A servo tilts a robot's camera head, and its output spline mustn't carry the head's weight. This part holds a bearing over the servo's output, on the fork leg that the servo is screwed to.

Datum: the leg's outer face, at the tilt axis.
- Bearing: 25 × 32 × 4, outer end at 16.5. It is already pressed on the head's hub and must be free to float endwise.
- The servo is 20 wide and stands 10 out from the leg, reaching past the axis both up and down.
- Leg threads: M3 at 13.7 to either side, 18 and 27 below the axis.
- A cover 13 out from the leg has a 42 mm hole about the axis.
- Load: up to 60 N across the axis.
- 200 a year.

The part has to bridge the servo, so I make it a saddle: a round boss over the output, with a channel 21 wide and 10.3 deep cut under it, and two feet beside the servo. It is milled from 6061 bar in two set-ups.

The boss is 38 across. That leaves 3 mm round the bearing and passes the cover's hole with 2 mm to spare. It ends at 16.5. The seat is 32.01, a sliding fit, and 4.5 deep for a 4 mm bearing, so the hub finds its own place endwise. A lip with a 30 mm opening closes the seat behind.

The feet reach 32 below the axis and are only 7 high, so the heads of the M3 screws stay under the cover. Their holes are 3.4: the hub centres the saddle first, then the screws are tightened.

The part in CadQuery (millimetres):

```python
"""Servo saddle. Straddles the servo and carries the horn's bearing. It stands on z = 0, about the tilt axis; it is centred by the hub, then screwed down."""

import cadquery as cq

SERVO_LEG = (12.5, 17.5)
SERVO = (40.4, 20)
SERVO_TOP = 10
HORN_BEARING = (25, 32, 4, 27.4)  # 6705, on a hub over the horn, takes the head's load off the spline
CUP_FLOAT = 0.5
SADDLE_X, SADDLE_L, SADDLE_R = (24.5, 34), 32, 19  # the tops of its feet and of its boss; the feet's length
SADDLE_SCREWS = [(y, z) for y in (-13.7, 13.7) for z in (-18, -27)]
CLEAR = {3: 3.4, 4: 4.5, 5: 5.5, 6: 6.6, 8: 9}
LEAD_IN = 0.5
ON_FLOOR = (True, True, False)


def lead_in(d):
    """The chamfer at the mouth of a bore that runs downward from z = 0."""
    height = LEAD_IN + 0.1
    cone = cq.Solid.makeCone(d / 2 - 0.1, d / 2 + LEAD_IN, height, pnt=cq.Vector(0, 0, -height))
    return cq.Workplane(obj=cone)


HORN_SEAT, HORN_LIP = HORN_BEARING[1] + 0.01, HORN_BEARING[1] - 2  # H7
SADDLE_CHANNEL = SERVO[1] + 1


def saddle_plan():
    """Seen along the tilt axis, with the height as y."""
    return (
        cq.Workplane("XY")
        .moveTo(-SADDLE_R, 0)
        .lineTo(-SADDLE_R, -SADDLE_L)
        .lineTo(SADDLE_R, -SADDLE_L)
        .lineTo(SADDLE_R, 0)
        .threePointArc((0, SADDLE_R), (-SADDLE_R, 0))
        .close()
    )


top, boss = [x - SERVO_LEG[1] for x in SADDLE_X]
saddle = (
    saddle_plan()
    .extrude(top)
    .edges("|Z and <Y")
    .fillet(3)
    .union(cq.Workplane("XY").circle(SADDLE_R).extrude(boss))
    .cut(cq.Workplane("XY").box(SADDLE_CHANNEL, 100, SERVO_TOP + 0.3, centered=ON_FLOOR))
    .faces(">Z")
    .workplane(origin=(0, 0, boss))
    .pushPoints([(0, 0)])
    .cboreHole(HORN_LIP, HORN_SEAT, HORN_BEARING[2] + CUP_FLOAT)
    .pushPoints(SADDLE_SCREWS)
    .hole(CLEAR[3])
    .cut(lead_in(HORN_BEARING[1]).translate((0, 0, boss)))
)

result = saddle
```
